Our toy quadcopter's battery slides into a bay and latches behind. It needs something soft at its nose, to take up the play and keep it pressed back against the latch.

Take the bay's floor as datum. The battery's nose is flat, 17.5 mm wide and 7 mm high, with edges rounded to 0.5 mm. Facing it is a fixed wall, 18 mm wide, that runs from 2.4 to 7.8 mm above the floor. With the battery latched, 1 mm remains between nose and wall. The battery weighs 6 g, is pushed in square to the wall, and is changed after every flight of about five minutes. The part stays on the wall when the battery is out. Falls are from 1 m. Make 200,000 a year.

The play to be taken up is 1 mm, so the pad must start thicker and stay springy over many changes. Self-adhesive foam of 1.5 mm does this. It is pressed by a third, to 1 mm, and keeps pushing if a battery is a little short.

Wall and nose face each other only from 2.4 to 7 mm above the floor, a band of 4.6 mm. A height of 4 mm uses nearly all of it and leaves some room for placing by hand. The 10 mm width sits well inside the 17.5 mm nose, so the push stays central without covering the whole wall.

The pad is die cut from sheet, with 1 mm corner radii so that no sharp corner starts to peel.

The part in OpenSCAD (millimetres):

```openscad
// Cell pad, drawn lying on its glued face at z = 0, with its centre at x = y = 0.
//
// On the wall, z points to the battery, y runs up and down, and the centre sits 4.7 mm above the bay's floor.

$fn = 96;

PAD_W = 10;
PAD_H = 4;
PAD_T = 1.5;
PAD_CORNER = 1;

module rounded_rectangle(w, h, r) {
    offset(r = r)
        square([w - 2 * r, h - 2 * r], center = true);
}

linear_extrude(height = PAD_T)
    rounded_rectangle(PAD_W, PAD_H, PAD_CORNER);
```
